This ring joins a vacuum pump to the valve it hangs from. Measure everything down from the sealing face.

- Valve: flat face, 1,060 mm outside, 28 holes of 22 mm on a 978 mm circle, straddling the foreline's centre line.
- Seal: an O-ring of 914 mm bore and 7 mm cord, carried by your part.
- Pump body: a mild steel cylinder of 884 mm bore. Its end is turned to 896 mm from 16 to 29 mm below the face, where a shoulder begins. The joint must be vacuum tight.

The pump weighs 680 kg, so the bolts carry 6.7 kN in all. Under vacuum, air presses the joint shut with about 66 kN. The inside sees oil vapour, the outside a factory hall. We need 100 a year.

The ring must stay flat over a metre, seal, and join a mild steel body. I cut it from S235 plate and turn it, so it welds to the body without a change of metal. Welding pulls it out of flat, so the face, groove and bolt holes are finished afterwards.

It is 28 mm thick, which stops 1 mm short of the body's shoulder. A socket 12 mm deep and 896.6 mm across centres it on the turned end with 0.3 mm play a side. The 884 mm bore carries on the body's.

The groove is 5.3 mm deep, which squeezes the cord by 1.7 / 7 = 24%. At 9 mm wide it is 81% full. Its inner wall is 914 mm across, so the O-ring is backed where the air pushes it inward. Groove edges are rounded 0.2 mm to spare the rubber, and 11 mm of flat face remains between groove and bolt holes.

The model, in CadQuery:

```python
"""Inlet flange."""

import cadquery as cq

BODY_R = 450
WALL = 8
BORE_R = BODY_R - WALL
EDGE_BREAK, DEBURR = 0.5, 0.2  # the chamfer on rims and holes; the radius on the edges of the seal groove
TRUE_UP, SEAT_PLAY = 2, 0.3  # a side: what is turned off the end of the pump body, and the flange's play on it
SPIGOT_R = BODY_R - TRUE_UP
INLET_D, INLET_T, INLET_SOCKET = 1060, 28, 12
INLET_PCD, INLET_HOLES, INLET_HOLE = 978, 28, 22
INLET_RING, INLET_GROOVE = (914, 7), (9, 5.3)  # bore and cord; width and depth


def groove(seal, size):
    """A face groove below z = 0; its inner wall carries the O-ring against the vacuum."""
    return cq.Workplane("XY").circle(seal[0] / 2 + size[0]).circle(seal[0] / 2).extrude(-size[1])


flange = (
    cq.Workplane("XY")
    .circle(INLET_D / 2)
    .circle(BORE_R)
    .polarArray(INLET_PCD / 2, 180 / INLET_HOLES, 360, INLET_HOLES)
    .circle(INLET_HOLE / 2)
    .extrude(-INLET_T)
    .edges("%CIRCLE")
    .chamfer(EDGE_BREAK)
)

socket = cq.Workplane("XY", origin=(0, 0, -INLET_T)).circle(SPIGOT_R + SEAT_PLAY).extrude(INLET_SOCKET)
flange = flange.cut(socket).cut(groove(INLET_RING, INLET_GROOVE))

groove_radii = (INLET_RING[0] / 2, INLET_RING[0] / 2 + INLET_GROOVE[0])
result = (
    flange.edges(">Z")
    .filter(lambda e: any(abs(e.radius() - r) < 0.01 for r in groove_radii))
    .fillet(DEBURR)
)
```
